In a dart launcher's release, a hook swings through 30 degrees on this pin, which must also line the hook up with the servo that turns it and come out again for repairs; one is needed a year. From the outer face of the supporting cheek, the cheek's 6 mm bore runs to 8 mm, the 3 mm hook with a 6 mm bore lies from 14 to 17 mm, and the servo's horn follows, with a 6 mm recess 2 mm deep. The string pulls the hook sideways with 44 N, and four 3 mm holes for a screwdriver pass through the cheek on a 14 mm circle round the pin, which must stay open.

Three bores have to share one axis, so a single straight pin runs through them all. It is turned from 303 to 5.95 mm, and its 18.5 mm shank ends 1.5 mm inside the horn's recess, 0.5 mm short of the bottom. A 0.3 mm chamfer helps it in.

The 9 mm head stops it at the cheek and leaves 1 mm to the screwdriver's holes. On the cheek's far side an E-clip sits in a 4 mm groove, in the gap before the hook, so the pin comes out without drilling or glue. The groove is the weakest section: even with no help from the horn, 44 × 7.2 / 6.3 gives 50 MPa, far below the steel's yield.

The part in FreeCAD (millimetres):

```python
"""Latch pin. Its head bears on z = 0. It lines up cheek, latch and horn before their screws are tightened, and an E-clip keeps it in."""

import FreeCAD as App
import Part
from FreeCAD import Vector

SEAT_LEAD_IN = 0.3
LATCH_T = 3
LATCH_PIN_X = (7.5, 15.5)
LATCH_PIN_PLAY, LATCH_PIN_HEAD, LATCH_PIN_IN = 0.05, (9, 3), 1.5  # the pin's tip centres the servo's horn
CLIP, CLIP_PLAY, CLIP_GROOVE = (4, 9, 0.7), 0.3, 0.75  # E-clip: groove, outside and thickness
HORN_EYE = 6


def turned(points):
    """A solid of revolution about z from its half section (r, z)."""
    section = Part.makePolygon([Vector(x, 0, z) for x, z in [*points, points[0]]])
    return Part.Face(section).revolve(Vector(0, 0, 0), Vector(0, 0, 1), 360)


LATCH_PIN_L = LATCH_PIN_X[1] + LATCH_T / 2 + LATCH_PIN_IN
CLIP_AT = LATCH_PIN_X[0] - LATCH_PIN_X[1] - CLIP_PLAY

r, (head, high), groove = (HORN_EYE - LATCH_PIN_PLAY) / 2, LATCH_PIN_HEAD, CLIP[0] / 2

result = turned([(0, -LATCH_PIN_L), (r - SEAT_LEAD_IN, -LATCH_PIN_L), (r, SEAT_LEAD_IN - LATCH_PIN_L), (r, CLIP_AT - CLIP_GROOVE), (groove, CLIP_AT - CLIP_GROOVE), (groove, CLIP_AT), (r, CLIP_AT),
               (r, 0), (head / 2, 0), (head / 2, high), (0, high)])
Part.show(result)
```
